- Connects a gear motor's shaft to a wheel made of two separate rows, on a rental robot that gets rough use.
- Datum: the gearbox's front face on the shaft's axis, z outward, mm.
- Shaft: 6 across, ending at z = 21. A flat leaves 5.5 over the last 12. The gearbox's boss ends at z = 6.
- Wheel rows: together they fill z 16.5 to 37.5. Both have a five-sided bore, 4.6 from the axis to each flat, with the corners in line.
- From z = 15 outward, rollers turn 17 from the axis.
- Torque: 0.39 N m at stall. Wheel load: 20 N at z = 33.
- A tutor must get both rows off from outside with one cross-head screw. The hub itself may stay on the shaft.
- 1,500 a year.

At 1,500 a year a turned part in 6061-T6 is sensible: bar work, five milled flats and two threads.

The collar is 15 across and 9.5 long. It starts at z = 7, 1 mm clear of the boss, and its shoulder stops the rows at 16.5. An M4 x 5 set screw bears on the shaft's flat. The flat is 2.5 from the axis and the collar's surface 7.5, so the screw ends flush.

Beyond the collar a five-sided neck drives both rows. Its flats are 4.5 from the axis, which leaves 0.1 of play, so the rows slide off by hand. The neck is 20.5 long against 21 of rows. With a 12 x 1 washer under its head, the end screw therefore clamps the rows and not the hub. The washer must always go back on: an M4 pan head is only 8 across, and the rows' bore, 9.2 between its flats and the axis taken twice, would slide off over it.

The bore is 15 deep and takes 14 of shaft. Around it the neck keeps 1.5 mm of wall at the flats. The M4 end thread is 12 deep.

The part in build123d (millimetres):

```python
"""Hub. The collar's free end on z = 0; the set screw comes from -x."""

import math
from build123d import *

ROW_GAP = 12  # row to row
ROLLERS = 5  # in a row
CARRIER_T = 4.5
HUB_D = 15
HUB_COLLAR = 9.5
HUB_FLAT_R = 4.5
HUB_CORNER_AT = 90  # a quarter pitch off an arm, so that the row which is turned over stands half a pitch on
HUB_L = HUB_COLLAR + ROW_GAP + 2 * CARRIER_T - 0.5  # ends short, so that the end screw clamps the rows
HUB_BORE_L, HUB_THREAD_L, HUB_CORE_D = 15, 12, 3.3
HUB_SET_Z = 5
HUB_CHAMFER = 0.5
HUB_NECK_D = 2 * HUB_FLAT_R / math.cos(math.pi / ROLLERS)  # over the pentagon's corners
SHAFT_D = 6

cone = (SHAFT_D - HUB_CORE_D) / 2 / math.tan(math.radians(59))
with BuildPart() as hub:
    with BuildSketch(Plane.XZ):
        c, bore, neck = HUB_CHAMFER, SHAFT_D / 2, HUB_NECK_D / 2
        Polygon((bore + c, 0), (HUB_D / 2 - c, 0), (HUB_D / 2, c), (HUB_D / 2, HUB_COLLAR), (neck, HUB_COLLAR), (neck, HUB_L - 2 * c),
                (neck - 2 * c, HUB_L), (2.2, HUB_L), (2, HUB_L - 0.2), (2, HUB_L - HUB_THREAD_L), (HUB_CORE_D / 2, HUB_L - HUB_THREAD_L),
                (HUB_CORE_D / 2, HUB_BORE_L + cone), (bore, HUB_BORE_L), (bore, c), align=None)
    revolve(axis=Axis.Z)
    with BuildSketch(Plane.XY.offset(HUB_COLLAR)):
        Circle(HUB_D)
        RegularPolygon(HUB_FLAT_R, ROLLERS, major_radius=False, rotation=HUB_CORNER_AT, mode=Mode.SUBTRACT)
    extrude(amount=HUB_L, mode=Mode.SUBTRACT)
    with BuildSketch(Plane.YZ):
        with Locations((0, HUB_SET_Z)):
            Circle(4 / 2)  # M4
    extrude(amount=-HUB_D, mode=Mode.SUBTRACT)

result = hub.part
```
